- A skid under a ditching bucket: it keeps the floor, the heel and their welded seams off the ground. Two per bucket, so 3,000 a year.
- Positions from the nose of the base edge, at its underside; y back, z up.
- Shell: flat underside at z = 15 as far as y = 326, then a heel of 130 mm outside radius about (326, 145).
- Base edge: ends at y = 120. Its underside, z = 0, must stay the lowest face of the two.
- Side plates: lower edges at z = 7, then 138 mm radius about the same axis. The skid must touch first.
- The bucket also rocks back on its heel as it curls.
- It drags over clay and flints under the bucket and its soil, about 90 kg on the two skids.

The neighbours leave a narrow choice of thickness. Below the shell at z = 15, the strip must pass the side plates at z = 7 and stay above z = 0. At 10 mm its face lies at z = 5: 2 mm beyond the side plates and 5 mm above the base edge's underside. The shell's seams are then 10 mm off the ground.

The load is light and the rubbing is not, so the material is wear steel of 450 HB. The strip is 30 mm wide, laser cut as a straight bar and rolled at one end to fit the 130 mm heel.

It starts at y = 130, which leaves 10 mm behind the base edge for the weld. It follows the heel through 50°, up to about z = 55, so the bucket still rests on it when rocked back. Rolling won't match the shell exactly, so the strip is clamped down as it is tacked.

The part in OpenSCAD (millimetres):

```openscad
// Wear strip.

$fn = 360;

EDGE_T = 15;
LEAN = 29;  // degrees from upright
KNEE_Z = 278;  // where the leaning outer face meets the cheek's
SHEET_T = 6;  // shell, side plates and wear plates
CUTTER_T = 10;
CUTTER_BEND_R = 30;
NOTCH_Y = 333;  // where cutter, side plate and roof meet
BACK_R = 130;  // outside
ROOF_Y = 260;
ROOF_SLOPE = 33;

// a wear strip behind each tooth, under the floor and round the heel
STRIP_W = 30;
STRIP_T = 10;
STRIP_Y = 130;
STRIP_WRAP = 50;

BACK_Z = EDGE_T + BACK_R;
KNEE_HALF = (CUTTER_BEND_R + CUTTER_T) * tan(LEAN / 2);
NOTCH_Z = KNEE_Z + KNEE_HALF;

function toward(angle, length = 1) = length * [cos(angle), sin(angle)];

// Height of the roof's underside.
function under_roof(y) = NOTCH_Z - (y - NOTCH_Y) * tan(ROOF_SLOPE);

ROOF_FRONT = [ROOF_Y, under_roof(ROOF_Y)];
ROOF_NORMAL = toward(90 - ROOF_SLOPE);
BACK_Y = ((ROOF_FRONT - [0, BACK_Z]) * ROOF_NORMAL - BACK_R + SHEET_T) / ROOF_NORMAL[0];  // the back's axis: floor and roof are its tangents

// Point round the back's axis, in the YZ plane.
function on_back(angle, radius) = [BACK_Y, BACK_Z] + toward(angle, radius);

// Points round the back's axis, from one angle to the other.
function back_arc(start, end, radius) =
    let (n = ceil(abs(end - start) * $fn / 360))
    [for (i = [0:n]) on_back(start + (end - start) * i / n, radius)];

rotate([90, 0, 90])
    linear_extrude(height = STRIP_W, center = true)
        polygon(concat(
            back_arc(STRIP_WRAP - 90, -90, BACK_R + STRIP_T),
            [[STRIP_Y, EDGE_T - STRIP_T], [STRIP_Y, EDGE_T]],
            back_arc(-90, STRIP_WRAP - 90, BACK_R)
        ));
```
